We need the moving piece of the overload valve in a hand-pumped press. It must hold oil back up to 748 bar, then lift and let it return to the tank.

It works in an 8.5 mm drilled bore in ductile iron. The bore ends in an ordinary 118° drill point, and a 1.5 mm throat opens in its middle. Taking the throat's edge as datum, the return hole, 3 mm across, is centred 17 along the bore, and the adjusting screw's face stands at 23.2. Between the piece and that screw sits a coil spring, 8 outside, of 1.6 wire, 17 long as set. Apart from the bore, with its play, nothing guides the spring yet. Everything runs in hydraulic oil. One per press, 1,500 a year.

The spring force follows from the throat: 74.8 MPa × 1.77 mm² = 132 N, which a spring this small can give.

I use a pointed poppet with a 60° cone. It is steeper than the drill point, so it touches only the throat's edge and seals on a line. The tip is cut flat at 0.6 across, small enough to enter the throat.

Behind the cone is a collar, 7.6 across and 2 thick, that takes the spring. Its back face lies 6.2 from the throat's edge, which leaves the spring its 17. The gap round the collar is 11 mm², over six times the throat, so it doesn't choke the flow. A 4.4 stem, 8 long, keeps the spring central in its 4.8 bore.

It is turned from 42CrMo4, since the edge bears on a narrow line, and blackened.

The model, in FreeCAD:

```python
"""Poppet. Z counts from its flat tip towards the spring; when it is seated, the throat's edge lies at Z = 0.78."""

from math import radians, tan
import FreeCAD as App
import Part
from FreeCAD import Vector

POPPET_D, POPPET_NOSE, POPPET_COLLAR, POPPET_STEM_D, POPPET_STEM, POPPET_TIP = 7.6, 5, 2, 4.4, 8, 0.6

cone, collar = (POPPET_STEM_D - POPPET_TIP) / 2 / tan(radians(30)), POPPET_NOSE + POPPET_COLLAR

poppet = Part.makeCone(POPPET_TIP / 2, POPPET_STEM_D / 2, cone).multiFuse([
    Part.makeCylinder(POPPET_STEM_D / 2, collar + POPPET_STEM - cone, Vector(0, 0, cone)),
    Part.makeCylinder(POPPET_D / 2, POPPET_COLLAR, Vector(0, 0, POPPET_NOSE)),
]).removeSplitter()

result = poppet
Part.show(result)
```
